The camera head of a pipe crawler pans between two anodised aluminium fork arms, and the tip of each arm needs something to take the knocks when it runs into a wall or a joint. The tip is a flat face, 8 mm wide (19 to 27 mm from the camera's axis) and 30 mm long, with its outer corners rounded to 28 mm about that axis. It has two M2 threads, 22.5 mm from the axis towards the arm's outside and 7.5 mm to each side of its middle. With the head looking straight ahead, the lamp windows between the arms stand 4 mm ahead of the tips and should be behind the buffer; the lens has a steel guard ring of its own, which stands 5.5 mm ahead of the tips. The crawler can push with 127 N, in sewage. 240 a year.

It should be softer than the fork, cheap to replace and free of corrosion. Black PA12, printed from powder, does that, and at 240 a year a mould wouldn't pay.

The pad is 7.5 mm wide, a little inside the 8 mm tip on both sides, and its outer corners follow the 28 mm radius, so no edge catches on a pipe joint. Its front is a shallow curve that rises to about 6.4 mm. That puts it about 2.4 mm ahead of the lamp windows and nearly 1 mm ahead of the lens's guard ring. A front of 5 mm would still cover the windows, but the guard ring would stand about 0.5 mm ahead of the pad, and would take the knock from a flat wall.

Even if one pad takes the full 127 N on its crown, where a flat wall touches a strip only about 1.3 mm wide, the stress peaks at around 17 MPa, about a third of what PA12 bears.

Two M2 cap screws hold it. Their heads sit on 1.5 mm of plastic in counterbores and end about 2.2 mm below the surface, so the plastic meets the wall before they do. Four round grooves cross the front, clear of the screw holes.

CAD program (build123d, mm):

```python
"""Bumper. x runs from the camera's axis towards the arm's outside, z ahead; the arm's tip is at z = 126."""

import math
from build123d import *

Z = Vector(0, 0, 1)
CLEARANCE = {1.6: 1.8, 2: 2.2, 2.5: 2.7, 3: 3.4, 4: 4.5, 5: 5.5, 6: 6.6}
COUNTERBORE = {1.6: 3.4, 2: 4.2, 2.5: 5, 3: 6, 4: 8}
EDGE = 0.3  # turned edges are broken by this
FORK_R = 33
FORK_TIP = 126
FORK_GAP = 19
FORK_FLAT = 27
BUMPER_SCREWS = [(22.5, 7.5), (22.5, -7.5)]


def outline(*corners):
    """A face through corners (x, y) or (x, y, radius)."""
    points, runs = [Vector(*c[:2]) for c in corners], []
    for k, (point, corner) in enumerate(zip(points, corners)):
        back, on = (points[k - 1] - point).normalized(), (points[(k + 1) % len(points)] - point).normalized()
        radius, half = corner[2] if len(corner) > 2 else 0, math.radians(back.get_angle(on)) / 2
        leg = radius / math.tan(half)
        runs.append([point + back * leg, point + (back + on).normalized() * (radius / math.sin(half) - radius), point + on * leg] if radius else [point])
    edges = [Edge.make_three_point_arc(*run) for run in runs if len(run) == 3]
    edges += [Edge.make_line(a[-1], b[0]) for a, b in zip(runs, runs[1:] + runs[:1]) if (a[-1] - b[0]).length > 1e-6]
    face = Face(Wire(edges))
    return face if face.normal_at().Z > 0 else -face


def section(*corners, edge=EDGE):
    """Half the section of a turned piece: corners (r, z) or (r, z, radius). Square outer corners are broken."""
    area = sum(a[0] * b[1] - a[1] * b[0] for a, b in zip(corners, corners[1:] + corners[:1]))
    points, broken = [Vector(*c[:2]) for c in corners], []
    for k, (point, corner) in enumerate(zip(points, corners)):
        back, on = points[k - 1] - point, points[(k + 1) % len(points)] - point
        square = len(corner) == 2 and point.X > 0 and abs(back.dot(on)) < 1e-6 and on.cross(back).Z * area > 0
        if edge and square and min(back.length, on.length) > 2.5 * edge:
            broken += [tuple(point + way.normalized() * edge)[:2] for way in (back, on)]
        else:
            broken.append(corner)
    return Plane.XZ * outline(*broken)


def circle(radius, at=(0, 0)):
    return Pos(*at) * Face(Wire.make_circle(radius))


def seats(points, way):
    return [Plane(Vector(*point), z_dir=way).location for point in points]


def at_z(points, z):
    return [(p[0], p[1], z) for p in points]


def sink(points, way, *corners):
    """Cuts a round hole of that half section at each point of a face that looks along way."""
    tool = Solid.revolve(section(*corners, edge=0), 360, Axis.Z)
    add([place * tool for place in seats(points, way)], mode=Mode.SUBTRACT)


def counterbore(points, way, m, depth, above):
    """The points are where the heads bear; the hole runs depth below them, the counterbore above."""
    head, hole = COUNTERBORE[m] / 2, CLEARANCE[m] / 2
    sink(points, way, (0, above), (head, above), (head, 0), (hole, 0), (hole, -depth), (0, -depth))


def level(z):
    return Plane.XY.offset(z)


inner, outer, half = FORK_GAP + 0.2, FORK_FLAT - 0.3, 15
with BuildPart() as bumper:
    extrude(Plane.YZ.offset(inner) * outline((-half, FORK_TIP), (half, FORK_TIP), (half - 3, FORK_TIP + 5, 4), (0, FORK_TIP + 7, 40),
                                             (3 - half, FORK_TIP + 5, 4)), outer - inner)  # its crown stands ahead of the lens's guard ring
    extrude(level(FORK_TIP) * circle(FORK_R - 5), 8, mode=Mode.INTERSECT)
    for y in (-12, -3, 3, 12):
        extrude(Plane.YZ.offset(inner) * circle(1.5, (y, FORK_TIP + 6.8 - abs(y) / 7)), outer - inner, mode=Mode.SUBTRACT)
    counterbore(at_z(BUMPER_SCREWS, FORK_TIP + 1.5), Z, 2, 1.5, 5)

result = bumper.part
```
